The crank-side bearing of a hand winch's drive shaft sits in a 19 mm hole in a 3 mm steel cheek. The shaft's journal measures 14.8 mm as headed and plated. Taking the cheek's inner face as zero and outward as positive, the pinion's face stands at -7.25 mm and the crank arm's at +8.25 mm; both turn with the shaft, and this part must locate them endways. The radial load is about 1.3 kN while cranking slowly and up to 3.2 kN standing still at overload. Nobody will oil it, and it works in rain and splash. The yearly need is 50,000.

Slow turning without oiling suits sintered steel filled with oil, pressed to shape at this volume but for one groove. The bore is 15 mm, which leaves running play on an unground journal even after pressing-in closes it a little.

The bush fills the space between pinion and arm except for 0.25 mm at each end, so it is 15 mm long and its end faces locate the shaft. At 3.2 kN the pressure is 3200 / (15 × 15) = 14 MPa.

A 22 mm collar, 7 mm long, bears on the cheek's inner face. The seat is 0.06 mm over the hole, with a taper to lead it in. A press fit in 3 mm of sheet is short, so a retaining ring outside backs it up. Its groove starts 3.3 mm from the collar, which allows for thick sheet and a burr. It lies across the press's stroke, so it is turned after sintering, before the oil goes in. The wall under the groove is still 1.5 mm.

The part in CadQuery (millimetres):

```python
"""Large bush."""

import cadquery as cq

SHEET = 3
RUN = 0.1
JOURNAL_D = 15  # the pinion lies on one of its shoulders, the crank on the other
PRESS, GROOVE_PLAY, SHEET_OVER = 0.06, 0.1, 0.3  # the rings' grooves allow for a thick sheet and its burr
LARGE_BUSH = dict(bore=JOURNAL_D, seat=19, collar=22, collar_l=7, groove=18, ring=1.2, length=8)  # DIN 471 19 x 1.2
GROOVE_Z = SHEET + SHEET_OVER


def bush_profile(bore, seat, collar, collar_l, groove, ring, length):
    """The collar bears on the cheek at z = 0. The nose slips through the hole, and a taper leads the seat in."""
    r, nose, far = (seat + PRESS) / 2, (seat - RUN) / 2, GROOVE_Z + ring + GROOVE_PLAY
    return [(bore / 2, -collar_l), (collar / 2, -collar_l), (collar / 2, 0), (r, 0), (r, SHEET - SHEET_OVER), (nose, GROOVE_Z), (groove / 2, GROOVE_Z),
            (groove / 2, far), (nose, far), (nose, length - 0.5), (nose - 0.5, length), (bore / 2, length)]


profile = bush_profile(**LARGE_BUSH)

result = cq.Workplane("XZ").polyline(profile).close().revolve(360, (0, 0, 0), (0, 1, 0))
```
